This part closes an elbow housing from below and carries its gearing. Datum: the pivot's middle, x outward, y rearward. The housing ends 13 mm below it: 50 mm wide, front at y -28 with corners of R10, rear rounded to R31 about y 10.

- Worm at (-7, 27): its foot runs in a 5 x 11 x 5 ball bearing. Above that, a 12 mm thrust bearing presses down with up to 476 N.
- Gearmotor at (10.5, 21), on top: 10 mm pilot, M2 threads on 8.5 mm radius at 0, 120 and 240 degrees.
- Wheel, 44 mm across, 8 mm wide at x -7, side pins to x -15: it dips through. Its 4 mm cross pin at x 1.5 is driven out from below.
- Housing: M3 threads at (±20, -18.5); 2.5 mm dowels at (-20.5, 13) and (20.5, -10). A gear cover's M3 screws pass through at (-20.5, 20), (8, 36) and (21, 11).

The worm's distance from the pivot must repeat after removal. Two a year.

The worm's place decides the mesh, so its bearing seat and the two dowel holes are milled in one set-up from below. At two a year I mill the whole cap from 6061-T6 plate.

Thickness follows from the worm's foot. The ball bearing sits 5.3 mm deep from below, and a lip of 1.7 mm above it carries the thrust bearing. In shear the lip sees 476 / (π x 11 x 1.7) = 8 MPa, so 7 mm in all is enough.

The wheel needs the longest opening at the top. A well 41 mm long and 6 mm deep clears it there, and a slot 26 mm long goes right through. A 6.4 mm wide notch beside the slot lets a drift reach the cross pin.

The motor's pilot sits in a 10 mm bore. Its M2 screw heads lie in wells 3 mm deep in the underside, clear of the gears below. The outline follows the housing, so the joint is flush.

CAD program (OpenSCAD, mm):

```openscad
// Worm cap. It closes the housing, and carries the motor and the worm's foot. Its top face is z = 0, 13 mm below the pivot; x and y are the pivot's.

$fn = 96;
eps = 0.01;

LEAD_IN = 0.3;
MOUTH = 0.5;

function polar(r, angle) = [r * cos(angle), r * sin(angle)];

DRUM_OFFSET = 10;
DRUM_D = 62;
DRUM_HALF = 25;
BARREL_R = 28;
BARREL_CORNER = 10;
ELBOW_MODULE = 1;
ELBOW_TEETH = 42;
ELBOW_WORM_D = 12;
ELBOW_WORM_AT = [-7, (ELBOW_MODULE * ELBOW_TEETH + ELBOW_WORM_D) / 2];
ELBOW_MOTOR_AT = [10.5, 21];
ELBOW_MOTOR_PILOT = 10;
ELBOW_MOTOR_SCREWS = [for (a = [0, 120, 240]) polar(8.5, a)];
MOTOR_SCREW_WELL = [4.5, 3];  // diameter, depth
WORM_CAP_THICK = 7;
SEAT_FIT = 0.01;
WORM_BEARING = [5, 11, 5];
CHEEK_IN = 16;
WHEEL_SLOT = [14.5, 26];
WHEEL_SLOT_CORNER = 3.2;
WHEEL_WELL = [41, -1];  // in the cap's top: its length, and its middle
WHEEL_WELL_DEPTH = 6;
WORM_SEAT = WORM_BEARING[1] + SEAT_FIT;
WORM_SEAT_DEPTH = WORM_BEARING[2] + 0.3;
WORM_SEAT_FLOOR = 8;
WORM_CAP_SCREWS = [[-20, -18.5], [20, -18.5]];
PAN_SCREWS = [[-20.5, 20], [8, 36], [21, 11]];
WORM_CAP_DOWELS = [[-20.5, 13], [20.5, -10]];
MOTOR_SCREW_SPOTS = [for (p = ELBOW_MOTOR_SCREWS) ELBOW_MOTOR_AT + p];
SCREW_HOLE = 3.4;
MOTOR_SCREW_HOLE = 2.4;
DOWEL_HOLE = 2.52;
DOWEL_SINK = 3.1;
SHAFT_PIN_AT = 8.5;

THROUGH = WORM_CAP_THICK + eps;


// Places a bore's mouth in the top face, pointing down.
module from_top(p) {
    translate([p[0], p[1], 0]) mirror([0, 0, 1]) children();
}

// Places a bore's mouth in the bottom face, pointing up.
module from_bottom(p) {
    translate([p[0], p[1], -WORM_CAP_THICK]) children();
}

// A hole along +z from its mouth at z = 0, countersunk to the diameter sink.
module bore(d, depth, sink = 0) {
    translate([0, 0, -eps]) cylinder(d = d, h = depth + eps);
    if (sink > 0)
        translate([0, 0, -0.5])
            cylinder(r1 = sink / 2 + 0.5, r2 = d / 2 - 0.1, h = (sink - d) / 2 + 0.6);
}

// A bored seat with a lead-in at its mouth.
module seat(d, depth, lead = MOUTH) {
    bore(d, depth, d + 2 * lead);
}

module rounded_rectangle(size, r) {
    offset(r = r) translate([r, r]) square([size[0] - 2 * r, size[1] - 2 * r]);
}

// Housing, cap and pan from above: round behind, flat at the cheeks and in front.
module drum_plan(front = -BARREL_R, corner = BARREL_CORNER) {
    intersection() {
        translate([0, DRUM_OFFSET]) union() {
            circle(d = DRUM_D, $fn = 360);
            translate([-DRUM_D / 2, -DRUM_D]) square(DRUM_D);
        }
        translate([-DRUM_HALF, front])
            rounded_rectangle([2 * DRUM_HALF, 2 * DRUM_D], corner);
    }
}

// Where the wheel and its stop pins dip into cap and pan.
module wheel_slot(length, middle = 0) {
    translate([-CHEEK_IN, middle - length / 2])
        rounded_rectangle([WHEEL_SLOT[0], length], WHEEL_SLOT_CORNER);
}

// With a notch through which the wheel's pin is driven.
module cap_slot() {
    wheel_slot(WHEEL_SLOT[1]);
    hull()
        for (x = [0, SHAFT_PIN_AT])
            translate([ELBOW_WORM_AT[0] + x, 0]) circle(r = WHEEL_SLOT_CORNER);
}


difference() {
    translate([0, 0, -WORM_CAP_THICK]) linear_extrude(WORM_CAP_THICK) drum_plan();

    translate([0, 0, -WHEEL_WELL_DEPTH])
        linear_extrude(WHEEL_WELL_DEPTH + eps) wheel_slot(WHEEL_WELL[0], WHEEL_WELL[1]);
    translate([0, 0, -WORM_CAP_THICK - eps])
        linear_extrude(WORM_CAP_THICK + 2 * eps) cap_slot();

    from_bottom(ELBOW_WORM_AT) seat(WORM_SEAT, WORM_SEAT_DEPTH);
    from_top(ELBOW_WORM_AT) seat(WORM_SEAT_FLOOR, THROUGH, LEAD_IN);
    from_top(ELBOW_MOTOR_AT) seat(ELBOW_MOTOR_PILOT, THROUGH);

    for (p = MOTOR_SCREW_SPOTS) {
        from_bottom(p) bore(MOTOR_SCREW_WELL[0], MOTOR_SCREW_WELL[1]);
        from_top(p) bore(MOTOR_SCREW_HOLE, THROUGH);
    }
    for (p = concat(WORM_CAP_SCREWS, PAN_SCREWS))
        from_top(p) bore(SCREW_HOLE, THROUGH);
    for (p = WORM_CAP_DOWELS) {
        from_bottom(p) bore(DOWEL_HOLE, THROUGH, DOWEL_SINK);
        from_top(p) seat(DOWEL_HOLE, 1, LEAD_IN);
    }
}
```
